- Job: close the top of a hollow column and seat the arm from which a patient lift hangs.
- Column: steel tube, 120 mm across and 60 mm fore and aft, 3 mm wall, 6 mm outer corner radius. Datum is its centre.
- Arm: steel tube 50 mm wide, lying fore and aft over the centre. It projects forward and ends 3 mm short of the column's rear face.
- The lift pulls down on the arm 145 mm ahead of the datum, with 6,000 N at most.
- A 6 mm cable leaves the column upward, 43 mm to the right and 12 mm ahead of the datum, and must not chafe.
- All of it is coated together as one frame; 100 a year.

The arm crosses the column's front wall and ends at the inner face of the rear one. Its load therefore enters close to the walls and not in the middle of the plate's span, and a plate as thick as the column's wall, 3 mm, will do.

I cut it by laser from S235, which welds to both tubes. It measures 117 × 57 mm with 4.5 mm corners, so it stands 1.5 mm inside the column's outline all round. That ledge takes the weld without grinding afterwards.

The cable gets a 10 mm hole for a standard strain relief grommet. Its edge lies 13 mm clear of the arm's side, so the grommet can be pressed in after coating.

The part in CadQuery (millimetres):

```python
"""Column head. Closes the column under the hanger; it stands half a wall back, for the weld. From the column's centre x points left, y rearward, and z up from the column's top."""

import cadquery as cq

COLUMN_W = 120
COLUMN_D = 60
COLUMN_WALL = 3
COLUMN_R = 6
COLUMN_HEAD_T = 3
PORT_D = 10
LIFT_LEAD = (-43, -12)


plate = (
    cq.Workplane("XY")
    .rect(COLUMN_W - COLUMN_WALL, COLUMN_D - COLUMN_WALL)
    .extrude(COLUMN_HEAD_T)
    .edges("|Z")
    .fillet(COLUMN_R - COLUMN_WALL / 2)
    .faces(">Z")
    .workplane(origin=(0, 0, COLUMN_HEAD_T))
    .pushPoints([LIFT_LEAD])
    .hole(PORT_D)
)

result = plate
```
